The lower of two plates, 30 mm apart, that form the body of an eight-rotor drone. Datum: plate centre, x right, y aft, mm. Unsigned positions repeat in every quarter.

- Arm pivots, M3: (12,78), (33,15).
- Arm locks, M2.5: (8.3,134.0), (12.9,144.0), (68.7,58.4), (78.9,62.5).
- Spacer posts, M3: (76,0), (97,0).
- Leg brackets below, M3: (44.5,0), (76,10), (97,10).
- Rail hangers below, M2.5: (70,98), (85,98).
- Web tenons 7 x 2.5: (0,92), (0,105), (0,118) along y; (39.1,42.0), (56.6,51.8) at 29.4° to x.
- Hub spigot 17.1 x 46.9 centred on (0,+42.05); hub screws, M3: (±13,+42).
- Lead ties, M4: (±31,+119).
- Arm collars sweep 0.7 above the plate.
- Each arm presses up to 415 N down at its pivot and lifts up to 457 N at its lock.
- Light, low in cost, outdoors; 300 a year.

Everything on the body hangs on one flat pattern of holes, so the plate is routed and drilled from 2.5 mm sheet in one job. The sheet is woven glass-epoxy laminate, G10 or FR4, which is lighter than aluminium and doesn't conduct beside the hub. Glass wears cutters and its dust harms the lungs, so the tools are carbide and the dust is drawn off.

Windows with 3 mm corners take out weight between the joints. The small ones near (48,29) stay clear of the path from rails to legs. The tenon slots have relieved corners, because a round cutter can't leave the square ones that the webs need.

The hanger holes are countersunk from above: a raised screw head in the inner ones would catch the collars that pass 0.7 mm over the plate. The hub's window is 0.2 mm larger all round than its spigot, which lines the edge for the leads.

Strength decides the material. With all arms at full load the stress is estimated at 136 MPa. Phenolic laminate is cheaper, but it fails at 100 to 150 MPa, so the frame shouldn't fly on it. Glass-epoxy bears some 340 MPa in bending, 2.5 times the estimated stress. The plate weighs about 200 g in it, some 50 g more than in phenolic.

The model, in build123d:

```python
"""Lower plate."""

from collections import namedtuple
from math import atan2, cos, degrees, hypot, radians, sin
from build123d import *

M25, M3, M4 = 2.5, 3, 4
CLEAR = {M25: 2.8, M3: 3.3, M4: 4.4}
SINK_D = 5.6  # head of ISO 10642 M2.5
SHEET = 2.5  # woven glass-epoxy laminate, G10 or FR4; phenolic is too weak for flight
PLATE_X, PLATE_Y = 209 / 2, 301 / 2
GAP = 30
OUTSIDE = GAP / 2 + SHEET
FLANK = [(101.5, 19), (PLATE_X, 25), (PLATE_X, 38), (100, 48)]
LOWER_OUTLINE = [*FLANK, (86, 66), (86, 83), (91, 91), (91, 104), (42, 144), (22, PLATE_Y)]
PLATE_CORNER, WINDOW_CORNER = 5, 3
END_WINDOW = [(9, 97), (40, 98), (37, 108), (19, 121), (9, 119)]
SLIM_WINDOW = [(37, 65), (62, 62), (65, 70), (41, 76)]
LOWER_WINDOW = [(42, 22), (54, 22), (54, 36), (42, 36)]  # lower plate only, clear of the load path from rails to legs
CORNER_WINDOW = [(46, 83), (72, 78), (62, 106), (47, 112)]  # lower plate only
CENTRE_HOLE = 30
WHEELBASE = 1270
ARM_SPACING = 45
END_PIVOT, SIDE_PIVOT = (12, 78), (33, 15)
Web = namedtuple("Web", "length tenons notches")  # from the inner end: the lower and the upper tenons; the notches' middle, edge, length and depth
END_WEB, END_WEB_Y = Web(58, [(20, 33, 46), (7, 38, 50)], [(0, -1, 22, 3), (23, 1, 16, 2)]), 72
SIDE_WEB, SIDE_WEB_AT, SIDE_WEB_SPLAY = Web(37, [(9, 29), (5, 29)], [(15, 1, 8, 2)]), (7, 21.5), 7  # from the arm's pivot and heading
TENON_L, TENON_PLAY, RELIEF_D = 7, 0.1, 1.7
SOCKET_FLOOR = 11
LOCK_ALONG = 55
HOLDER_COLUMN = (5.5, 26.5)
POST_X = (76, 97)
CLAMP_X, CLAMP_WALL = (-71.5, -31.5), 3  # the clamp clears a motor of 60 diameter
TUBE_STOP = CLAMP_X[1] - CLAMP_WALL
RAIL_X = 155 / 2
HANGER_Y = 98
HANGER_SCREW = 7.5
LEG_L = 300
LEG_LEAN = 15
LEG_PIVOT_DROP = 36
BRACKET_SCREW_Y = 10
BRACKET_HEEL_X = 44.5  # the heel screw lengthens the lever that takes the leg's moment
TEE_FLOOR = 10.5
BUMPER_D = 22
HUB_Y = 33
BAR_W = 14.29
HUB_WAYS = 5
WAY_PITCH = 5
WAY_END = 3
HUB_PLAY = 0.2
HUB_WALL = 2
HUB_REAR, HUB_SHOULDER = 33.3, 0.8  # a spigot lines the lower plate's window, so that no lead touches its edge
HUB_EAR = (13, 9)
HUB_HALF = BAR_W / 2 + HUB_PLAY + HUB_WALL
HUB_FRONT = -(HUB_WAYS - 1) / 2 * WAY_PITCH - WAY_END - HUB_PLAY - HUB_WALL
TIE_SCREW = (31, 119)
SKID_Z = BUMPER_D / 2
LEG_REACH = SOCKET_FLOOR + LEG_L + TEE_FLOOR
LEG_PIVOT_Z = SKID_Z + LEG_REACH * cos(radians(LEG_LEAN))
ARM_Z = LEG_PIVOT_Z + LEG_PIVOT_DROP + OUTSIDE
FLIP = Rot(180, 0, 0)
CORNERS = [(-1, -1), (1, -1), (1, 1), (-1, 1)]


def polar(r, angle):
    return r * cos(radians(angle)), r * sin(radians(angle))


def four(*points):
    """The points in all four quarters."""
    return [(sx * x, sy * y) for x, y in points for sx, sy in CORNERS]


Arm = namedtuple("Arm", "pivot heading hand tube corner")


def lay_arm(pivot, bearing, sx, sy):
    mx, my = polar(WHEELBASE / 2, bearing)
    dx, dy = mx - pivot[0], my - pivot[1]
    tube = round(hypot(dx, dy) - SOCKET_FLOOR + TUBE_STOP)
    return Arm((sx * pivot[0], sy * pivot[1]), degrees(atan2(sy * dy, sx * dx)), sx * sy, tube, (sx, sy))


END_ARMS = [lay_arm(END_PIVOT, 1.5 * ARM_SPACING, *corner) for corner in CORNERS]
SIDE_ARMS = [lay_arm(SIDE_PIVOT, 0.5 * ARM_SPACING, *corner) for corner in CORNERS]
ARMS = END_ARMS + SIDE_ARMS


def at_pivot(arm, hand=1):
    return Pos(*arm.pivot, ARM_Z) * Rot(0, 0, arm.heading) * (FLIP if hand < 0 else Rot())


def at_holder(arm):
    return at_pivot(arm, arm.hand) * Pos(LOCK_ALONG, 0, 0)


def spot(place, x=0, y=0, z=0):
    return [round(v, 3) for v in (place * Pos(x, y, z)).position]


COLUMNS = [(side * HOLDER_COLUMN[0], HOLDER_COLUMN[1]) for side in (-1, 1)]
PIVOTS = [arm.pivot for arm in ARMS]
HOLDER_SCREWS = [tuple(spot(at_holder(arm), *column)[:2]) for arm in ARMS for column in COLUMNS]
POSTS = [(side * x, 0) for side in (1, -1) for x in POST_X]
BRACKET_THREADS = [(BRACKET_HEEL_X, 0), *[(x, side * BRACKET_SCREW_Y) for x in POST_X for side in (-1, 1)]]
BRACKET_SCREWS = [(side * x, side * y) for side in (1, -1) for x, y in BRACKET_THREADS]
HANGERS = four((RAIL_X, HANGER_Y))
HANGER_SCREWS = [(x + side * HANGER_SCREW, y) for x, y in HANGERS for side in (-1, 1)]
END_WEBS = [Rot(0, 0, heading) * Pos(END_WEB_Y, 0) for heading in (90, -90)]
SIDE_WEBS = [Pos(*arm.pivot) * Rot(0, 0, arm.heading) * Pos(SIDE_WEB_AT[0], arm.hand * SIDE_WEB_AT[1]) * Rot(0, 0, arm.hand * SIDE_WEB_SPLAY) for arm in SIDE_ARMS]
LOWER_TENONS, TOP_TENONS = ([place * Pos(x, 0) for web, places in ((END_WEB, END_WEBS), (SIDE_WEB, SIDE_WEBS)) for place in places for x in web.tenons[edge]] for edge in (0, 1))
HUB_SCREWS = [(side * HUB_EAR[0], HUB_Y + HUB_EAR[1]) for side in (-1, 1)]
TIE_SCREWS = [(side * TIE_SCREW[0], TIE_SCREW[1]) for side in (1, -1)]


def rounded(points, radius=None):
    """A polygon with rounded corners; a point's third number is its own radius."""
    area = sum(a[0] * b[1] - a[1] * b[0] for a, b in zip(points, points[1:] + points[:1]))
    with BuildSketch() as sketch:
        Polygon(*[p[:2] for p in (points if area > 0 else points[::-1])], align=None)
        for x, y, *own in points:
            if r := own[0] if own else radius:
                fillet(sketch.vertices().sort_by_distance((x, y, 0))[0], r)
    return sketch.sketch


def about_x(points):
    return points + [(x, -y, *r) for x, y, *r in points[::-1] if y]


def about_both(points):
    return about_x(points + [(-x, y) for x, y in points[::-1] if x])


def plate_windows(*more):
    return [rounded([(sx * x, sy * y) for x, y in window], WINDOW_CORNER) for window in (END_WINDOW, SLIM_WINDOW, *more) for sx, sy in CORNERS]


def tenon_slots(places):
    """Slots for the webs' tenons; their corners are relieved for the cutter."""
    length, width = TENON_L + TENON_PLAY, SHEET + 2 * TENON_PLAY
    with BuildSketch() as sketch:
        with Locations(*places):
            Rectangle(length, width)
            with GridLocations(length - RELIEF_D, width, 2, 2):
                Circle(RELIEF_D / 2)
    return sketch.sketch


def hub_plan(offset=0, rear=HUB_REAR, corner=HUB_WALL):
    """The hub's housing from above, grown or shrunk all round."""
    with BuildSketch() as sketch:
        with Locations((0, (HUB_FRONT + rear) / 2)):
            Rectangle(2 * (HUB_HALF + offset), rear - HUB_FRONT + 2 * offset)
        if corner + offset > 0:
            fillet(sketch.vertices(), corner + offset)
    return sketch.sketch


with BuildPart() as plate:
    with BuildSketch():
        add(rounded(about_both(LOWER_OUTLINE), PLATE_CORNER))
        add([*plate_windows(LOWER_WINDOW, CORNER_WINDOW), tenon_slots(LOWER_TENONS), Pos(0, HUB_Y) * hub_plan(HUB_PLAY - HUB_SHOULDER, corner=WINDOW_CORNER)], mode=Mode.SUBTRACT)
        Circle(CENTRE_HOLE / 2, mode=Mode.SUBTRACT)
    extrude(amount=SHEET)
    for screw, places in ((M25, HOLDER_SCREWS), (M3, PIVOTS + POSTS + BRACKET_SCREWS + HUB_SCREWS), (M4, TIE_SCREWS)):
        with Locations(*places):
            Hole(CLEAR[screw] / 2)
    with Locations(*[(x, y, SHEET) for x, y in HANGER_SCREWS]):
        CounterSinkHole(CLEAR[M25] / 2, SINK_D / 2, counter_sink_angle=90)

result = plate.part
```
